All leads of a welding robot start in a box on the back of its pedestal.

Datum: the middle of the box's back face; x across, z up, y outward.

- Pedestal: M6 threads at x = ±48, z = 11 and -47 mm. An earth screw with its ring terminal stands out at x = 8, z = -9 and needs 44 × 18 mm, from x = -1 to 43.
- Front: a plate, 176 × 146 mm, carries two connectors; M4 screws at ±79, ±64. Connectors and lead loops need 65 mm of inner depth.
- Below: a conduit flange 33 mm out from the back, with a 32 mm bore and M4 screws on a 40 mm square.
- One side: a battery hatch, 64 × 90 mm, with a 42 × 66 mm opening centred 40 mm out; M4 on 52 × 78 mm.
- Inside, on the back: a circuit board at x = 10, z = 40 (M3 on 68 × 32 mm) and an earth bar at x = 64 (M4 at z = ±34).
- Dust-tight on all joints.
- 300 a year.

Four sides need flat sealing faces, and the threads need more depth than sheet offers. A folded box would want a welded pad at each. I cast it in A356 in sand, with pads and bosses in the pattern.

The cavity opens to the front and all walls have 1.5° of draft, so the pattern draws without cores. The openings in side, bottom and back are milled.

The box is 78 mm deep. With a 7 mm back, 71 mm stays free inside against the 65 asked. The side walls grow from about 6 mm at the rim to 9 mm at the back. The bottom keeps about 8 mm under the conduit's flange, which gives its M4 screws their thread. Corner bosses, 16 mm at the back and 12 mm at the rim, carry the front plate's screws, and the hatch has a raised pad on its side.

Board and earth bar stand on bosses 4 mm above the back wall. They are milled flat, and the bar's stay bare for contact. A 44 × 18 mm window lets the earth screw in.

The part in FreeCAD (millimetres):

```python
"""Connector box. The origin is on the pedestal's axis, level with its top; the brief's datum lies at y = 107, z = -121."""

import math
import FreeCAD as App
import Part
from FreeCAD import Vector

PITCH = 0.7  # M4, ISO 261, coarse
CLEAR = 6.6  # M6, ISO 273, medium
DRILL_POINT = 140
STOCK = 3  # the facing cuts on back and hatch start at least so far out; the casting leaves 2 mm on back and rim


def grid(across, high, at=(0, 0)):
    return [(at[0] + u * across / 2, at[1] + v * high / 2) for u, v in ((-1, -1), (1, -1), (1, 1), (-1, 1))]


def oblong(u0, u1, v0, v1, r):
    """A rectangle with round corners, as a chain of circles (u, v, radius), counter-clockwise."""
    return [(u0 + r, v0 + r, r), (u1 - r, v0 + r, r), (u1 - r, v1 - r, r), (u0 + r, v1 - r, r)]


def about(at, across, high, r):
    """An oblong about its middle."""
    return oblong(at[0] - across / 2, at[0] + across / 2, at[1] - high / 2, at[1] + high / 2, r)


TRUNK_BORE = 32
COLUMN = 212
GASKET_T = 1
BOX_W, BOX_Z, BOX_DEPTH, BOX_WALL, BOX_BACK = 176, (-194, -48), 78, 6, COLUMN / 2 + GASKET_T
BOX_RIM, BOX_FLOOR, BOX_MID = BOX_BACK + BOX_DEPTH, BOX_BACK + BOX_WALL + 1, sum(BOX_Z) / 2
BOX_OUTLINE = oblong(-BOX_W / 2, BOX_W / 2, *BOX_Z, 12)
BOX_LID_SPOTS = grid(BOX_W - 18, BOX_Z[1] - BOX_Z[0] - 18, (0, BOX_MID))
BOARD_AT = (10, -81)
BOX_BOSSES = grid(68, 32, BOARD_AT)
BOX_BOSS_Y = BOX_FLOOR + 4
HATCH, HATCH_WINDOW, HATCH_X, HATCH_AT = (64, 90), (42, 66), BOX_W / 2 + 3, (BOX_FLOOR + 33, BOX_MID)
HATCH_HOLES = grid(HATCH[0] - 12, HATCH[1] - 12, HATCH_AT)
BAR = (9, 80, 9)
BAR_AT = (64, BOX_MID)
BAR_BOSSES = [(BAR_AT[0], BAR_AT[1] + side * (BAR[1] / 2 - 6)) for side in (-1, 1)]
STUD_AT = (8, -130)
STUD_WINDOW = oblong(STUD_AT[0] - 9, STUD_AT[0] + 35, STUD_AT[1] - 9, STUD_AT[1] + 9, 6.5)
FITTING_AT = (0, BOX_BACK + 33)
FITTING_Z = BOX_Z[0] + 2
FITTING_HOLES = grid(40, 40, FITTING_AT)
BOX_HOLES = grid(96, 58, (0, -139))


def point(axis, level, spot=(0, 0)):
    u, v = spot
    return Vector(*{"X": (level, u, v), "Y": (u, level, v), "Z": (u, v, level)}[axis])


def outline(circles, axis, level, inset=0):
    """The wire around an oblong's circles."""
    arcs = []
    for i, (u, v, r) in enumerate(circles):
        angles = [math.pi + (i + part) * math.pi / 2 for part in (0, 0.5, 1)]
        arcs.append([point(axis, level, (u + (r - inset) * math.cos(t), v + (r - inset) * math.sin(t))) for t in angles])
    edges = []
    for a, b in zip(arcs, arcs[1:] + arcs[:1]):
        edges += [Part.Arc(*a).toShape(), Part.LineSegment(a[2], b[0]).toShape()]
    return Part.Wire(edges)


def prism(circles, axis, start, end):
    return Part.Face(outline(circles, axis, start)).extrude(point(axis, end - start))


def drafted(circles, start, end, edge=0, draft=1.5, inset=0):
    """A prism along y that narrows toward its end, with that end's edge rounded."""
    lean = abs(end - start) * math.tan(math.radians(draft))
    solid = Part.makeLoft([outline(circles, "Y", start, inset), outline(circles, "Y", end, inset + lean)], True, True)
    if edge:
        solid = solid.makeFillet(edge, [e for e in solid.Edges if abs(e.CenterOfMass.y - end) < 1e-4])
    return solid


def round_boss(start, end, spot, d, draft):
    """A cast boss along y that narrows from start to end."""
    high = end - start
    base = point("Y", start, spot)
    boss = Part.makeCone(d / 2, d / 2 - high * math.tan(math.radians(draft)), high, base, Vector(0, 1, 0))
    if spot[0] < 0:
        boss.rotate(base, Vector(0, 1, 0), 180)  # the seam faces the nearer side wall
    return boss


def holes(axis, top, floor, spots, d):
    """Round cutters from the level top to the level floor, at spots on the other two axes."""
    return [Part.makeCylinder(d / 2, abs(floor - top), point(axis, top, spot), point(axis, floor - top)) for spot in spots]


def tapped(top, floor, spots, d):
    """Cutters for blind tapped holes, down along y."""
    core = round((d - PITCH) * 20 + 0.01) / 20
    drilled = floor - 2.5 * PITCH
    tip = core / 2 / math.tan(math.radians(DRILL_POINT / 2))
    tools = []
    for spot in spots:
        thread = holes("Y", top, floor, [spot], d)[0]
        drill = holes("Y", floor, drilled, [spot], core)[0]
        cone = Part.makeCone(core / 2, 0, tip, point("Y", drilled, spot), Vector(0, -1, 0))
        tools.append(thread.multiFuse([drill, cone]))
    return tools


def box_casting():
    top = BOX_RIM + 2
    u, low, high = BOX_W / 2 - BOX_WALL, BOX_Z[0] + BOX_WALL + 3, BOX_Z[1] - BOX_WALL
    front = drafted(BOX_OUTLINE, BOX_FLOOR, top, inset=-1.5)
    back = drafted(BOX_OUTLINE, BOX_FLOOR, BOX_BACK - 2, 3, inset=-1.5)
    box = front.fuse(back).removeSplitter()
    pad = drafted(about((HATCH_X - 4, BOX_MID), 14, HATCH[1] + 4, 3), BOX_FLOOR, BOX_FLOOR + HATCH[0] + 2)  # the hatch's pad
    box = box.fuse(pad).removeSplitter()
    box = box.cut(drafted(oblong(-u, u, low, high, 9), top + 0.1, BOX_FLOOR, 3))
    bosses = [round_boss(BOX_FLOOR - 2, top, spot, 16, 1.5) for spot in BOX_LID_SPOTS]
    bosses += [round_boss(BOX_FLOOR - 2, BOX_BOSS_Y + 2, spot, 10, 8) for spot in BOX_BOSSES]
    bosses += [round_boss(BOX_FLOOR - 2, BOX_BOSS_Y + 2, spot, 13, 8) for spot in BAR_BOSSES]
    return box.multiFuse(bosses).removeSplitter()


back = [prism(oblong(-BOX_W / 2 - 4, BOX_W / 2 + 4, BOX_Z[0] - 4, BOX_Z[1] + 4, 12), "Y", BOX_BACK - STOCK, BOX_BACK)]
back += holes("Y", BOX_BACK, BOX_BOSS_Y + 2, BOX_BOSSES, 3)
back += holes("Y", BOX_BACK, BOX_BOSS_Y + 2, BAR_BOSSES, 4)
back += [prism(STUD_WINDOW, "Y", BOX_BACK, BOX_FLOOR + 2)]

rim = [prism(oblong(-BOX_W / 2 - 3, BOX_W / 2 + 3, BOX_Z[0] - 3, BOX_Z[1] + 3, 12), "Y", BOX_RIM + 2, BOX_RIM)]
rim += holes("Y", BOX_BOSS_Y + 2.5, BOX_BOSS_Y, BOX_BOSSES + BAR_BOSSES, 14)
rim += holes("Y", BOX_FLOOR + 3, BOX_FLOOR + 3 - 4.5, BOX_HOLES, 14)
rim += holes("Y", BOX_FLOOR + 3 - 4.5, BOX_BACK, BOX_HOLES, CLEAR)
rim += tapped(BOX_RIM, BOX_RIM - 10, BOX_LID_SPOTS, 4)

below = [prism(about(FITTING_AT, 58, 58, 6.5), "Z", BOX_Z[0] - 2, FITTING_Z)]
below += holes("Z", FITTING_Z, FITTING_Z + 10, [FITTING_AT], TRUNK_BORE + 3)
below += holes("Z", FITTING_Z, FITTING_Z + 10, FITTING_HOLES, 4)

side = [prism(about(HATCH_AT, HATCH[0] + 10, HATCH[1] + 10, 10.5), "X", HATCH_X + STOCK + 1, HATCH_X)]
side += [prism(about(HATCH_AT, *HATCH_WINDOW, 6.5), "X", HATCH_X, HATCH_X - 13)]
side += holes("X", HATCH_X, HATCH_X - 12, HATCH_HOLES, 4)

piece = box_casting()
for tools in (back, rim, below, side):
    piece = piece.cut(tools)

result = piece.removeSplitter()
Part.show(result)
```
